Bridge the two legs of a twin-wheel caster fork, and give its springs a seat. Measure from the axle's axis and from halfway between the legs. The legs' inner faces are 224 apart, and their rear edges lie 50 behind the axle. The tyres' tops are 150 above the axle and turn there. Two polyurethane springs stand right above the axle, 60 to each side. Each is 80 across, has an M12 stud 20 long pointing down, and needs its seat 191 above the axle. Standing under the worst load, each pushes down with 31 kN. The bridge is also what keeps the legs square to each other. It gets wet, and tyres throw grit at it. Build rate: 120 a year.

Between tyres and spring seat there are 41 mm. A flat bar of 25.4 fills part of that and leaves nearly 16 mm over the tyres. It is sawn to 224, so it fits between the legs and is welded to both.

I take S355 bar 127 wide. Its rear edge is flush with the legs', 50 behind the axle, so the springs stand wholly on it with 10 mm to spare there. The greater part of the width lies ahead of the axle and lengthens the welds that hold the legs square.

Each spring pushes 52 mm from its leg: 31 kN x 52 = 1.6 kN m. At the threads, where 115 mm of width remain, the stress is about 130 MPa.

The two M12 threads go right through, 120 apart and 13.5 off the bar's centre line. The 20 mm studs stay inside the thickness, clear of the tyres.

The model, in CadQuery:

```python
"""Fork crown. It joins the legs over the wheels, and carries the load springs.
The origin is the middle of its underside, 165.6 above the axle's axis. x runs from leg to leg and y to the rear; the axle lies under y = 13.5."""

import cadquery as cq

T25 = 25.4
LOAD_STUD = (12, 20)
CASTER_W = 100
CASTER_GAP = 10
FORK_IN = CASTER_W + CASTER_GAP
FORK_FLOAT = 4
FORK_R = 50
CASTER_SPRING_V = 60
CROWN_L = 127
CROWN_W = 2 * FORK_IN + FORK_FLOAT

CROWN_THREADS = [(j * CASTER_SPRING_V, CROWN_L / 2 - FORK_R) for j in (-1, 1)]

crown = (
    cq.Workplane("XY")
    .rect(CROWN_W, CROWN_L)
    .pushPoints(CROWN_THREADS)
    .circle(LOAD_STUD[0] / 2)
    .extrude(T25)
)

result = crown
```
